Each wheel shaft of a pipe inspection crawler is driven by one large gear, which sits in a grease-packed pocket beside the shaft's inner bearing.

Distances count outward from that bearing's outer face.
- Shaft: a hexagon 12 mm across flats, from 0 to 9 mm, then a collar of 19 mm.
- Bearing: 12 × 21 × 5. Only its inner ring, about 15 mm across, turns with the shaft. The outer ring's face begins at about 18.5 mm.
- Driver: an idler of module 1.25 with 16 teeth, its axis 40 mm above, its face from 1 to 9 mm.
- The wheel must turn at a third of the idler's speed.
- Peak torque 9.9 N m, both ways, at 32 rpm.
- Pocket radius 32.2 mm.
- Quantity: 600 a year.

A third of the speed of 16 teeth means 48 teeth. At module 1.25 that gives a 60 mm pitch circle and the 40 mm centre distance. The tips reach 31.25 mm, which leaves 0.95 mm in the pocket.

The gear must fill the 9 mm between bearing and collar, yet may not rub on the outer ring. So the 8 mm toothed face is set off by a boss 1 mm high and 17 mm across. The boss bears on the inner ring only and brings the teeth in line with the idler's. No screw is needed, but the fit along the shaft depends on how the lengths add up.

The peak gives 9.9 / 0.030 = 330 N at the teeth, about 80 MPa of bending over an 8 mm face. I use 42CrMo4, turned, broached, hobbed and hardened for wear. The 12.1 mm hexagon bore slides over the shaft without a press.

CAD program (CadQuery, mm):

```python
"""Output gear."""

import math
import cadquery as cq

HEX_PLAY = 0.1
MODULE = 1.25
OUTPUT_TEETH = 48
BACKLASH = 0.08  # of the module, on each gear
OUTPUT_TIPS = MODULE * (OUTPUT_TEETH + 2)
OUTPUT_GEAR = [(12, 0), (17, 0), (17, 1), (OUTPUT_TIPS, 1), (OUTPUT_TIPS, 9), (12, 9)]


def turned(profile):
    """A turned profile of (diameter, z), revolved about z."""
    return cq.Workplane("XZ").polyline([(d / 2, z) for d, z in profile]).close().revolve(360, (0, 0, 0), (0, 1, 0))


def flank(module, teeth, backlash=BACKLASH):
    """(radius, half the tooth's angle) from root to tip of a 20 degree involute."""
    pitch, pressure = module * teeth / 2, math.radians(20)
    base, root, tip = pitch * math.cos(pressure), pitch - 1.25 * module, pitch + 1.05 * module
    involute = lambda angle: math.tan(angle) - angle
    half = (math.pi / 2 - backlash) / teeth + involute(pressure)
    start = max(base, root + 0.1 * module)
    return [(r, half - involute(math.acos(min(base / r, 1)))) for r in (root, *(start + (tip - start) * k for k in (0, 0.45, 1)))]


def spur(module, teeth, z, backlash=BACKLASH):
    """The outline of a spur gear, with a tooth on +x."""
    rows = flank(module, teeth, backlash)
    outline = cq.Workplane("XY", origin=(0, 0, z))
    for k in range(teeth):
        middle = 2 * math.pi * k / teeth
        rise, fall = (
            [(r * math.cos(middle + way * a), r * math.sin(middle + way * a)) for r, a in rows] for way in (-1, 1)
        )
        outline = outline.lineTo(*rise[0]) if k else outline.moveTo(*rise[0])
        outline = (
            outline.lineTo(*rise[1])
            .threePointArc(rise[2], rise[3])
            .lineTo(*fall[3])
            .threePointArc(fall[2], fall[1])
            .lineTo(*fall[0])
        )
    return outline.close()


flats = 12

gear = (
    turned(OUTPUT_GEAR)
    .edges(cq.selectors.RadiusNthSelector(-1))
    .chamfer(0.3)
    .intersect(spur(MODULE, OUTPUT_TEETH, -1).extrude(20))
)
hexagon = cq.Workplane("XY").polygon(6, (flats + HEX_PLAY) / math.cos(math.pi / 6)).extrude(20)

result = gear.cut(hexagon)
```
